Please design the inboard wheel of a two-wheel track idler. It supports the track's inner half and is cemented to an ABS hub that carries the bearings.

With z = 0 at the middle of your tread and z positive outward, the hub is 12.6 mm across at z 9.2 and tapers evenly to 12.1 at its end, z -4.5. That end must locate your wheel. A 9 mm bearing is pushed into the hub's end after cementing, so keep the way open. Another wheel's sleeve covers the hub beyond z 9.5.

The track's knuckles run at radius 25. The links have windows from z -1.5 to 2.3, and guide horns pass at z 5.2 to 6.8, down to radius 19.2.

Load: 14.5 N, with 8.7 N sideways in a skid. The tool has two halves and no slides, and makes 6,000 a year.

The wheel is ABS, to suit the cement, and moulded with the parting line in the middle of its tread. Both halves of the tread taper away from that line, which gives a slight crown of about 0.08 mm.

The tread is 50 mm across and 9 mm wide. It supports the links on both sides of their windows and ends 0.7 mm short of the guide horns.

A 1.8 mm web joins the rim to the hub, with six ribs 1.1 mm thick on its inboard side to stiffen it against side load. Straight-sided ribs would drag in the tool, so their sides have 0.5° of draft each, which thins their edges to 1.05 mm. The hub runs out to z 9.2, so the cemented length is 13.4 mm and resists tilting. Its bore follows the taper with 0.15 mm of play on the diameter.

A 1.4 mm lip at the inboard end meets the hub's end and sets the wheel's place. The lip's hole is 9.5 mm across at the hub, so the 9 mm bearing still passes through.

The part in CadQuery (millimetres):

```python
"""Idler back wheel. The inner wheel; z = 0 is the middle of its tread. It slides over the bearings' hub until its lip meets the hub's end."""

import math
import cadquery as cq

DRAFT, EDGE, COVE = 1.0, 0.3, 0.5
WALL = 1.8
IDLER_D = 50.0
IDLER_Y = 84.5
BACK_W = 9.0
DISH_Z = -3.2
MOUTH_D = 9.5
LIP_T = 1.4
MOULD_PLAY = 0.15
BEARING_W = 4.0
SLEEVE_L = 11.0
WASHER_T = 0.8
CHANNEL_W = 79.0
AXLE_HEAD_Y = CHANNEL_W / 2 + WASHER_T + 2 * SLEEVE_L + 2 * BEARING_W
SEAT_Z = AXLE_HEAD_Y - IDLER_Y
HUB_END_Z, HUB_JOINT_Z, IDLER_HUB_R = SEAT_Z - 2 * BEARING_W - SLEEVE_L, -19.5, MOUTH_D / 2 + WALL
BACK_Z = HUB_END_Z + BACK_W / 2


def lean(height, degrees=DRAFT):
    """How far a drafted wall moves over its height."""
    return abs(height) * math.tan(math.radians(degrees))


def idler_hub(z):
    """The radius of the drafted hub, on which the wheel is cemented. Here, and in the constants that end in _Z, z = 0 lies 28.7 mm outward of the tread's middle."""
    return IDLER_HUB_R - lean(z - DISH_Z + WALL)


tread, half, mouth, slant = IDLER_D / 2, BACK_W / 2, HUB_JOINT_Z - BACK_Z, lean(BACK_W / 2)
wide, narrow = idler_hub(HUB_JOINT_Z - EDGE) + MOULD_PLAY / 2, idler_hub(HUB_END_Z) + MOULD_PLAY / 2
hub = wide + WALL - EDGE
points = [(wide + EDGE, mouth), (hub, mouth), (hub + lean(mouth), WALL), (tread - WALL - slant, WALL), (tread - WALL, half), (tread - 0.6, half),
          (tread - slant, half - 0.5), (tread, 0), (tread - slant, 0.5 - half), (tread - 0.6, -half), (tread - WALL, -half), (tread - WALL - slant, 0),
          (hub + slant, 0), (hub, -half - LIP_T), (MOUTH_D / 2 + EDGE, -half - LIP_T), (MOUTH_D / 2, -half), (narrow, -half), (wide, mouth - EDGE)]
# the four corners where the web meets the hub and the rim
web_corners = cq.selectors.BoxSelector((hub, -1, -1), (tread - WALL, WALL + 1, 1))
profile = cq.Sketch().polygon(points + points[:1]).vertices(web_corners).fillet(COVE).reset()
wheel = cq.Workplane("XZ").placeSketch(profile).revolve(360, (0, 0, 0), (0, 1, 0))

ribs = (
    cq.Workplane("XY")
    .polarArray((tread + narrow) / 2, 0, 360, 6)
    .rect(tread - narrow - WALL, 1.1)
    .extrude(-2.8, taper=DRAFT / 2)
)

result = wheel.union(ribs)
```
